This is the central shell of a tiny see-through servo, between a top case at height 12.0 mm and a cover at 4.7; it must pass a 20.4 x 9.1 mm cut-out. Heights are from the servo's bottom, x from mid-length. It holds a motor (6.0 mm diameter, top at 11.15, x = -2.675, with a 1.6 mm pinion above it) and a potentiometer (6.0 mm, flat 2.6 mm from its axis on the +x side, top at 10.2, x = 5.5) with a 1.0 mm shaft. A 0.7 mm pin stands at x = 1.3 from 9.7 up. A 6.9 mm wheel runs on the pin from 11.3, a 7.1 mm wheel on the shaft from 12.3. A 0.6 mm board, 7.0 mm wide, lies at 4.7 from x = -0.45 to 8.65. Two 1.0 mm screws pass at (8.62, -3.0) and (-8.62, 3.0). Three 0.8 mm wires leave at the +x end, through a 2.6 mm wide slot in the cover, whose floor rises inward at 20 degrees from 0.65, and need strain relief. We need 500,000 yearly; our shop wants walls near 1 mm.

Motor and potentiometer come from below and gears from above, so the shell is a sleeve with a deck across it. It is injection moulded in clear-grade ABS, parted at the top seam, with 0.5 degrees of draft on its walls; the seats, bores, round holes and the deck's recesses are straight.

The motor's seat is 5.95 mm, a light press. The potentiometer's is 6.1 mm with a flat that keys it. The deck is sunk to 11.15 mm under the first wheel, with 0.15 mm round its teeth; that leaves 0.77 mm of side wall. A small boss at 11.3 and a collar at 12.3 carry the two wheels near their shafts. The pin's hole is 0.005 mm tight and 1.6 mm deep; the shaft's bore has 0.02 mm of play.

Corings round the seats thin the solid deck, but don't reach its +x end. Left solid, that end would be 1.8 mm thick over the potentiometer and also between its flat and the end face, and about 2.6 mm in the +y corner, against the 1 mm wanted, and would sink. So the deck is sunk to 11.15 mm there too, in a ring from 1.6 to 3.1 mm round the shaft's axis, which leaves 0.95 mm over the potentiometer. A 1.1 mm blind hole at (8.62, 3.0) cores the corner from below, up to 11.1 mm; that leaves the same walls as the screw's hole opposite. It starts at the lower seam and cuts 0.3 mm into the walls' inner corner, so that its core draws straight. The seat's flat is cut back from below to x = 8.8, 2.2 mm wide and up to 10.2 mm. That leaves 1.2 mm of end wall, and 0.4 mm of flat at each side as the key. About 1.6 mm stays beside the cut, and 1.7 mm beside the two corner holes, toward the side walls; both may sink faintly. The deck rises 0.35 mm into the top case, and a 0.4 mm lip locates the cover. The board has a tapered pocket, which leaves 0.61 mm of side wall at its mouth, the thinnest of the outer wall. A tongue reaches down at the end wall and squeezes the wires to 0.68 mm.

The part in CadQuery (millimetres):

```python
"""Middle case."""

import math
import cadquery as cq

LENGTH = 20.0
WIDTH = 8.75
CORNER_R = 1.0
DRAFT = 0.5  # all three shells narrow away from the upper seam
LOWER_SEAM = 4.7
UPPER_SEAM = 12.0
EDGE_R, SEAM_BREAK = 0.3, 0.08
WALL = 1.05
POST_R, TOP_POST_R, INSIDE_R = 1.4, 1.1, 0.5  # posts round the screws
RIM_STEP, RIM_H, RIM_PLAY, RIM_TAPER = 0.5, 0.4, 0.05, 15  # stepped rims, their play a side and their lead-in
SEAT_FOOT, DECK_TOP = 8.1, 12.35  # gear deck, and the seats of motor and potentiometer under it
DECK_SUNK = 11.15  # the deck is sunk under the first wheel, to the motor's face
WHEEL_GAP = 0.15  # the walls are hollowed where the wheels pass
LEAD_IN = 0.2
END_PLAY = 0.2  # of each stack of two gears; 0.1 to 0.3 at the limits
RUN_PLAY = 0.02
SEAT_PLAY = 0.1
MOTOR_PRESS = 0.05  # the cover's floor keeps the motor from backing out
PIN_PRESS = 0.005  # a push fit; the pin is captive between two blind holes
SCREW_CLEAR_D = 1.1
SCREW_INSET = 1.38
CORNER_X, CORNER_Y = LENGTH / 2 - SCREW_INSET, WIDTH / 2 - SCREW_INSET
SCREW_SPOTS = [(CORNER_X, -CORNER_Y), (-CORNER_X, CORNER_Y)]
STAGE_1 = (0.15, 8, 45, 20, 0.5)
STAGE_2 = (0.15, 10, 46, 25, 0.25)
STAGE_4 = (0.3, 8, 20, 29, 0.3)
OUTPUT_X = 5.5
PIN_X = OUTPUT_X - STAGE_4[0] * (STAGE_4[1] + STAGE_4[2]) / 2
MOTOR_X = PIN_X - STAGE_1[0] * (STAGE_1[1] + STAGE_1[2]) / 2
GEAR_1_FACE = 0.8
GEAR_1_Z = DECK_SUNK + WHEEL_GAP
GEAR_2_Z = GEAR_1_Z + GEAR_1_FACE + END_PLAY
PINION_ROOM_R = 1.2
PIN_D = 0.7
PIN_Z = 9.7
PIN_BOSS_R, COLLAR_R = 0.9, 1.6
RING_R = 3.1  # the deck is sunk round the collar too, over the potentiometer
FLAT_CUT_X, FLAT_CUT_W = 8.8, 2.2  # the seat's flat is cut back to here, between two lands that key the potentiometer
CORNER_CORE_TOP = 11.1  # blind hole in the +X corner that has no screw
MOTOR_D = 6.0
MOTOR_L = 10.0
MOTOR_Z = DECK_SUNK - MOTOR_L
POT_D, POT_H, POT_FLAT, POT_Z = 6.0, 2.4, 2.6, 7.8
POT_SHAFT_D = 1.0
BOARD_FROM, BOARD_TO, BOARD_W, BOARD_T = -0.45, 8.65, 7.0, 0.6
PINCH = 0.68  # the tongue squeezes the lead's insulation by 15%
SLOT_W, SLOT_Z, SLOT_RISE, TONGUE_T = 2.6, 0.65, 20, 1.1
SLOPE = math.tan(math.radians(DRAFT))


def level(z):
    return cq.Workplane("XY", origin=(0, 0, z))


def narrowing(z):
    """How far the outside stands in from the case's largest section, at height z."""
    return abs(z - UPPER_SEAM) * SLOPE


def rounded(outline, r):
    """An outline with its outward corners rounded."""
    smooth = cq.Sketch()
    for face in outline.clean():
        for core in face.outerWire().offset2D(-r):
            smooth.face(core.offset2D(r)[0])
    return smooth


def room_outline(inset, post_r):
    """The inside of a shell, with a post round each screw."""
    outline = (
        cq.Sketch()
        .rect(LENGTH - 2 * inset, WIDTH - 2 * inset)
        .push(SCREW_SPOTS)
        .circle(post_r, mode="s")
        .reset()
    )
    return rounded(outline, INSIDE_R)


def rim_outline(play):
    """The step that locates the cover on the middle case; it runs round the motor's end, up to the board."""
    return (
        room_outline(narrowing(LOWER_SEAM) + WALL - RIM_STEP + play, POST_R + play)
        .push([(BOARD_FROM - LEAD_IN - 2 * play + LENGTH / 2, 0)])
        .rect(LENGTH, WIDTH, mode="s")
        .reset()
    )


def flatted(z, d, flat):
    """A round with a flat on its +X side, on the output's axis at height z."""
    y = math.sqrt((d / 2) ** 2 - flat**2)
    return (
        cq.Workplane("XY", origin=(OUTPUT_X, 0, z))
        .moveTo(flat, y)
        .threePointArc((-d / 2, 0), (flat, -y))
        .close()
    )


def wheel_tip(stage):
    module, _, teeth, _, shift = stage
    return module * (teeth / 2 + 1 - shift)


def cylinder(x, z, r, height):
    return level(z).moveTo(x, 0).circle(r).extrude(height)


def cone(x, z, r1, r2, height):
    return cq.Solid.makeCone(r1, r2, height, cq.Vector(x, 0, z))


inside, rim_end, tongue_root = narrowing(LOWER_SEAM) + WALL, LOWER_SEAM - RIM_H, LOWER_SEAM + 2 * SEAM_BREAK
seat_inside = inside + (SEAT_FOOT - rim_end) * SLOPE

case = (
    level(UPPER_SEAM)
    .placeSketch(cq.Sketch().rect(LENGTH, WIDTH).vertices().fillet(CORNER_R).reset())
    .extrude(LOWER_SEAM - UPPER_SEAM, taper=DRAFT)
    .faces("<Z")
    .edges()
    .chamfer(SEAM_BREAK)
)

# the deck, raised beside the wheels, locates the top case; the lip locates the cover
deck = rounded(
    room_outline(WALL + RIM_PLAY, TOP_POST_R + RIM_PLAY)
    .push([(MOTOR_X, 0)])
    .circle(PINION_ROOM_R, mode="s")
    .push([((PIN_X + OUTPUT_X) / 2, 0)])
    .slot(OUTPUT_X - PIN_X, 2 * (wheel_tip(STAGE_2) + WHEEL_GAP), mode="s")
    .reset(),
    EDGE_R,
)
case = (
    case.union(level(UPPER_SEAM).placeSketch(deck).extrude(DECK_TOP - UPPER_SEAM, taper=5))
    .union(level(LOWER_SEAM).placeSketch(rim_outline(RIM_PLAY)).extrude(-RIM_H, taper=RIM_TAPER))
    .cut(level(rim_end).placeSketch(room_outline(inside, POST_R)).extrude(SEAT_FOOT - rim_end, taper=DRAFT))
)

# the board's pocket narrows from a lead-in to the seat's play
pocket_depth = BOARD_T + SEAT_PLAY
case = case.cut(
    level(LOWER_SEAM)
    .moveTo((BOARD_FROM + BOARD_TO) / 2, 0)
    .rect(BOARD_TO - BOARD_FROM + 2 * LEAD_IN, BOARD_W + 2 * LEAD_IN)
    .extrude(pocket_depth, taper=math.degrees(math.atan((LEAD_IN - SEAT_PLAY) / pocket_depth)))
)

# tongue that closes the cover's slot and pinches the lead
tongue = (
    level(tongue_root)
    .moveTo(LENGTH / 2 - narrowing(tongue_root) - TONGUE_T / 2, 0)
    .rect(TONGUE_T, SLOT_W - 2 * RIM_PLAY)
    .extrude(SLOT_Z - tongue_root, taper=DRAFT)
)
# parallel to the sloping floor of the lead's slot
below_lead = (
    cq.Workplane("XY", origin=(LENGTH / 2, 0, SLOT_Z))
    .transformed(rotate=(0, SLOT_RISE, 0))
    .workplane(offset=PINCH)
    .rect(4, WIDTH)
    .extrude(-2)
)
case = case.union(tongue).cut(below_lead).faces("<Z").edges("<Y or >Y").chamfer(LEAD_IN)

# corings round the two seats
corings = rounded(
    room_outline(seat_inside + 0.05, POST_R + 0.1)
    .push([(MOTOR_X, 0), (OUTPUT_X, 0)])
    .circle(MOTOR_D / 2 + WALL, mode="s")
    .push([(PIN_X, 0)])
    .rect(4, 2 * WALL, mode="s")
    .push([(OUTPUT_X + LENGTH / 2, 0)])
    .rect(LENGTH, WIDTH, mode="s")
    .reset(),
    0.4,
)
for coring in corings:
    top = DECK_SUNK if coring.Center().x < MOTOR_X else POT_Z + POT_H
    case = case.cut(
        level(SEAT_FOOT)
        .placeSketch(cq.Sketch().face(coring.outerWire()))
        .extrude(top - SEAT_FOOT, taper=2 * DRAFT)
        .faces(">Z")
        .edges()
        .fillet(EDGE_R)
    )

# motor seat; it opens into the deck's recess
case = case.cut(
    cylinder(MOTOR_X, SEAT_FOOT, (MOTOR_D - MOTOR_PRESS) / 2, MOTOR_Z + MOTOR_L - SEAT_FOOT)
).cut(cone(MOTOR_X, SEAT_FOOT, MOTOR_D / 2 + 0.8 * LEAD_IN, MOTOR_D / 2 - LEAD_IN, 4 * LEAD_IN))

# potentiometer seat, keyed by its flat, and the way to it past the screw's post
way_draft = (SEAT_FOOT - LOWER_SEAM) * SLOPE
case = (
    case.cut(
        flatted(LOWER_SEAM, POT_D + 1.6 * LEAD_IN + 2 * way_draft, POT_FLAT + LEAD_IN + way_draft)
        .extrude(SEAT_FOOT - LOWER_SEAM, taper=DRAFT)
    )
    .cut(flatted(SEAT_FOOT, POT_D + SEAT_PLAY, POT_FLAT + SEAT_PLAY / 2).extrude(POT_Z + POT_H - SEAT_FOOT))
    .cut(flatted(SEAT_FOOT, POT_D + 1.6 * LEAD_IN, POT_FLAT + LEAD_IN).extrude(2 * LEAD_IN, taper=26))
)

# cut in the seat's flat, which thins the end wall
case = case.cut(
    cq.Workplane("XY", origin=(OUTPUT_X + POT_FLAT, 0, SEAT_FOOT)).box(
        FLAT_CUT_X - OUTPUT_X - POT_FLAT, FLAT_CUT_W, POT_Z + POT_H - SEAT_FOOT, centered=(False, True, False)
    )
)

# collar that carries the second gear, the output on top of it and their shaft; the first wheel's recess cuts it open
case = case.cut(
    cylinder(OUTPUT_X, DECK_SUNK, RING_R, GEAR_2_Z - DECK_SUNK)  # the sunk ring round it
).union(cylinder(OUTPUT_X, DECK_SUNK, COLLAR_R, GEAR_2_Z - DECK_SUNK))

# room in the deck for the first wheel and the motor's pinion, open to the output's bore
deck_recess = (
    cylinder(PIN_X, DECK_SUNK, wheel_tip(STAGE_1) + WHEEL_GAP, GEAR_2_Z - DECK_SUNK)
    .union(cylinder(MOTOR_X, DECK_SUNK, PINION_ROOM_R, GEAR_2_Z - DECK_SUNK))
    .union(
        level(DECK_SUNK)
        .moveTo((PIN_X + OUTPUT_X) / 2, 0)
        .rect(OUTPUT_X - PIN_X, 0.7 * POT_SHAFT_D)
        .extrude(GEAR_2_Z - DECK_SUNK)
    )
)
case = (
    case.cut(deck_recess)
    .cut(cylinder(OUTPUT_X, POT_Z + POT_H, (POT_SHAFT_D + RUN_PLAY) / 2, GEAR_2_Z - POT_Z - POT_H))
    .cut(cone(OUTPUT_X, POT_Z + POT_H, POT_SHAFT_D / 2 + LEAD_IN, POT_SHAFT_D / 2, LEAD_IN))
)

# thrust boss of the first gear, with the pin's socket
case = (
    case.union(cylinder(PIN_X, DECK_SUNK, PIN_BOSS_R, GEAR_1_Z - DECK_SUNK))
    .copyWorkplane(level(GEAR_1_Z))
    .pushPoints([(PIN_X, 0)])
    .cskHole(PIN_D - PIN_PRESS, PIN_D + LEAD_IN, 60, depth=GEAR_1_Z - PIN_Z)
)

case = case.cut(level(0).pushPoints(SCREW_SPOTS).circle(SCREW_CLEAR_D / 2).extrude(DECK_TOP))

# coring of the corner without a screw; it runs up from the seam, so that its core draws straight
case = case.cut(level(0).moveTo(CORNER_X, CORNER_Y).circle(SCREW_CLEAR_D / 2).extrude(CORNER_CORE_TOP))

result = case
```
